Oil and fuel tanks sit below a control panel and are filled from above it. One neck design should serve both tanks, 300 a year. From the tank's top, a sheet 3 mm thick, the panel's upper face is 166 mm up. A rubber spill tray in the panel grips a 54 mm round between 138 and 149 mm up. The bought cap has a male M45 × 2 thread 13 mm long, a skirt that slips over 54 mm and reaches 8 mm down, and a 5 mm dipstick 400 mm long. The skirt must not touch the panel. Loads are hand torque and knocks from a can or nozzle. The joint to the tank must hold oil and petrol.

Tray and cap both want 54 mm outside, so I start from steel tube of that size with a 42 mm bore. In the lathe it needs only facing, and boring and threading at the top. S235 welds directly to the tank's sheet, and the joint is sealed all round.

The neck is 176 mm long. It stands 10 mm proud of the panel, which keeps the cap's skirt 2 mm above it. The thread is inside, so the tray's seat and the cap's skirt run on a smooth outside. It is 16 mm long for the cap's 13 mm, and its 43 mm core hole runs on 6 mm below for the tool. At the thread 4.5 mm of wall remains, enough for knocks. The 42 mm bore passes a nozzle and the dipstick.

The model, in build123d:

```python
"""Filler neck."""

from build123d import *

NECK_D = 54
NECK_BORE = 42
NECK_L = 176
NECK_THREAD = 45
NECK_THREAD_L = 16


def shape(*corners, mode=Mode.ADD):
    """In a sketch: a polygon whose corners are (x, y) or (x, y, radius)."""
    points = [Vector(c[0], c[1]) for c in corners]
    if sum(a.cross(b).Z for a, b in zip(points, points[1:] + points[:1])) < 0:
        points.reverse()
    face = Face(Wire.make_polygon(points))
    for x, y, radius in (c for c in corners if len(c) > 2 and c[2]):
        face = face.fillet_2d(radius, [face.vertices().sort_by_distance((x, y, 0))[0]])
    add(face, mode=mode)


def turned(*profile):
    """The half section (diameter, z) of a round piece, to revolve about z."""
    with BuildSketch(Plane.XZ) as section:
        shape(*[(p[0] / 2, *p[1:]) for p in profile])
    return section.sketch


with BuildPart() as neck:
    revolve(turned((NECK_BORE, 0), (NECK_D, 0), (NECK_D, NECK_L), (NECK_THREAD, NECK_L), (NECK_THREAD, NECK_L - NECK_THREAD_L), (NECK_THREAD - 2, NECK_L - NECK_THREAD_L),
                   (NECK_THREAD - 2, NECK_L - NECK_THREAD_L - 6), (NECK_BORE, NECK_L - NECK_THREAD_L - 6)))

result = neck.part
```
